The output gear of a small servo is steadied at its lower end by a bush in its underside, which turns on a fixed, hollow journal of glass-filled plastic. That journal is 4.97 mm across and stands on a shoulder; above the shoulder it is straight up to 2.5 mm and ends at 2.7. The gear's hub is 10.4 mm across and should keep at least 1 mm of wall; a loose 6.4 mm coupling disc lies in it from 3.1 mm upward and must not drop out. The bush carries up to 77 N sideways at no more than 52 rpm, back and forth, and gets no oil after assembly. Order quantity: 200,000 a year.

Slow swinging under load, with no later oiling, suits sintered bronze that holds its own oil. Pressing and sintering also gives a ring its final shape with hardly any waste.

The bore is 5.0 mm, 0.03 over the journal: enough to turn freely, little enough to keep the gear upright. With the bush 0.1 above the shoulder, 2.25 mm of bore bears on the journal, at 77 / (5 x 2.25) = 6.8 MPa.

The outside is 8.1 mm. That leaves 1.15 mm of hub round it, and the ring's end closes the space under the 6.4 mm disc, so it needs no other retainer. A height of 2.9 ends 0.1 mm below the disc.

All four edges are chamfered, and each chamfer ends in a 0.15 mm land, since the punches would otherwise need feather edges that chip. Both ends are alike, so it can be fitted either way up.

The model, in CadQuery:

```python
"""Lower bush. Each chamfer ends in a land, so that the punches have no feather edge."""

import cadquery as cq

BUSH_BORE = 5
BUSH_D = 8.1
BUSH_H = 2.9


def turned(points):
    """Revolves a half section about the upright through the origin. Its corners are (diameter, z)."""
    return (
        cq.Workplane("XZ")
        .polyline([(d / 2, z) for d, z in points])
        .close()
        .revolve(360, (0, 0), (0, 1))
    )


edge = 0.15
end = [
    (BUSH_BORE, edge),
    (BUSH_BORE + 2 * edge, edge),
    (BUSH_BORE + 4 * edge, 0),
    (BUSH_D - 4 * edge, 0),
    (BUSH_D - 2 * edge, edge),
    (BUSH_D, edge),
]
bush = turned(end + [(d, BUSH_H - z) for d, z in reversed(end)])

result = bush
```
